Two small rope trains work a robot's wrist. In each, this shaft takes ropes from an idler and passes them to a drum on the forearm's axis. 20 a year, one design for both trains. Heights are from the top of the lower plate.

- Bearings 4 x 9 x 4: from -4 to 0 and from 60 to 64.
- Its axis is 28 mm from the forearm's, and the barrel's inner wall is at radius 41.
- The idler's axis is 21.5 mm away. The idler is 18 mm across up to 13.5 and 12 mm above, where its ropes run between 15 and 21.
- The drum is 35 mm across. One train's lies from 27 to 41, the other's from 42 up, and each shaft stands beside both. Below them, up to 25, is a boss 26 mm across on the same axis. The drum's ropes are anchored at 29 and 39 in one train, at 47.5 and 57 in the other.
- Reduction from the idler's 12 mm part to the drum: about 4.5.
- Each step has two opposed 0.7 mm ropes with 1.8 mm ball ends. One of the drum's two must be drawn taut after hooking in, through a soft brass ferrule 2 mm across and 4 mm long with a 1 mm bore.
- Peak torque 1.24 N m.

The barrel limits the larger diameter. At 23 mm plus its rope it reaches 40.2 mm, inside the wall at 41. With a 14 mm pinion the steps are 23.7/12.7 and 35.7/14.7 at the rope's core, 4.5 together.

The 23 mm pulley sits from 14.5 to 24.5, level with the ropes on the idler's 12 mm part. It ends 2.5 mm below the lower drum, which it would foul at the same height. The 14 mm pinion runs on up to 59, so it reaches either drum. It has an anchor near each end and a cross hole with an M3 set screw at 43, between the lower drum's anchors and the upper one's. Each train uses one anchor and the cross hole, where the second rope is drawn taut.

The pinion's rope pulls 1.24 N m / 7.35 mm = 169 N. Close to a bearing it bends the 4 mm journal over 2 mm, about 54 MPa. I turn the shaft from 7075-T6, which is light and strong enough for that journal and for a small thread.

The part in CadQuery (millimetres):

```python
"""Long pinion. Its axis is z, and the top of the lower plate lies at z = 196."""

import math
import cadquery as cq

LEAD_IN = 0.3
SEATS = {"684": 4.005}  # light presses
ROPE_WRIST = 0.7
BALL_ENDS = {ROPE_WRIST: (1.8, 1)}  # ball, slit; a doubled rope has one ball
BALL_SUNK, POCKET_LEAN = 0.6, 25  # a ball's middle under the drum's face, in ball diameters
WRIST_Z = (118, 190)
TOP_PLATE_Z = 256
WRIST_PLATE_T = 6
CLAMP_Z = {"Long pinion": 239}
WRIST_STAGES = [(8, 18), (12, 23), (14, 35)]  # pinion, pulley


def steps(z, *lengths):
    """A turned line from z on: each length is (diameter, where it ends)."""
    line = []
    for d, end in lengths:
        line += [(d / 2, z), (d / 2, end)]
        z = end
    return line


def turned(outside):
    """A solid turned piece round z."""
    points = [(0, outside[0][1]), *outside, (0, outside[-1][1])]
    return cq.Workplane("XZ").polyline(points).close().revolve(360, (0, 0), (0, 1))


def drill(d, top, bottom, thread=0, thread_bottom=0):
    """A drill along y, with the drill's point; tapped where asked."""
    wall = [(thread / 2, top), (thread / 2, thread_bottom), (d / 2, thread_bottom)] if thread else [(d / 2, top)]
    points = [(0, top), *wall, (d / 2, bottom), (0, bottom - 0.3 * d)]
    return cq.Workplane("XY").polyline(points).close().revolve(360, (0, 0), (0, 1))


def anchor(rope, d, z, hand):
    """Keyhole for a rope's ball end in a drum. The pocket leans, so that the pull draws the ball down behind the sides of a slit that only the rope can pass.
    The rope leaves anticlockwise if hand is 1."""
    ball, width = BALL_ENDS[rope]
    sunk = BALL_SUNK * ball
    floor, mouth = sunk + rope / 2, round(sunk / math.cos(math.radians(POCKET_LEAN)) + 0.3 * ball, 1)
    pocket = (
        drill(ball + 0.1, mouth, -0.3 * ball)
        .rotate((0, 0, 0), (0, 0, 1), -hand * POCKET_LEAN)
        .translate((0, d / 2 - sunk, z))
    )
    length = math.sqrt(floor * (d - floor)) + width / 2
    slit = (
        cq.Workplane("XZ", origin=(0, d / 2 + 0.5, z))
        .center(-hand * length / 2, 0)
        .slot2D(length + width, width)
        .extrude(floor + 0.5)
    )
    return pocket.union(slit)


DECK_1 = WRIST_Z[1] + WRIST_PLATE_T  # top of the lower plate
SEAT = SEATS["684"]
PINION, PULLEY = WRIST_STAGES[2][0], WRIST_STAGES[1][1]

shaft = turned(steps(
    DECK_1 - 4,
    (SEAT, DECK_1),
    (5.5, DECK_1 + 1),
    (PINION, 210.5),
    (PULLEY, 220.5),
    (PINION, TOP_PLATE_Z - 1),
    (5.5, TOP_PLATE_Z),
    (SEAT, TOP_PLATE_Z + 4),
))

# a lead-in on every square outer corner
corners = [(SEAT, DECK_1 - 4), (PINION, DECK_1 + 1), (PULLEY, 210.5), (PULLEY, 220.5), (PINION, TOP_PLATE_Z - 1), (SEAT, TOP_PLATE_Z + 4)]
shaft = (
    shaft.edges("%CIRCLE")
    .filter(lambda e: any(abs(2 * e.radius() - d) < 1e-3 and abs(e.Center().z - z) < 1e-3 for d, z in corners))
    .chamfer(LEAD_IN)
)

# The two ropes of a stage start from opposite ends of each drum.
for d, z, hand in [(PULLEY, 212.2, 1), (PULLEY, 218.8, -1), (PINION, 224, 1), (PINION, 253, -1)]:
    shaft = shaft.cut(anchor(ROPE_WRIST, d, z, hand))

# At the clamp one is drawn taut through a ferrule in a cross hole.
clamp = CLAMP_Z["Long pinion"]
shaft = shaft.cut(cq.Workplane("YZ", origin=(0, 0, clamp)).circle(1).extrude(PINION / 2 + 1, both=True))

# Thread of a set screw that bears on the ferrule
shaft = shaft.cut(drill(2.5, PINION / 2, -0.6, 3, 0.2).translate((0, 0, clamp)))

result = shaft
```
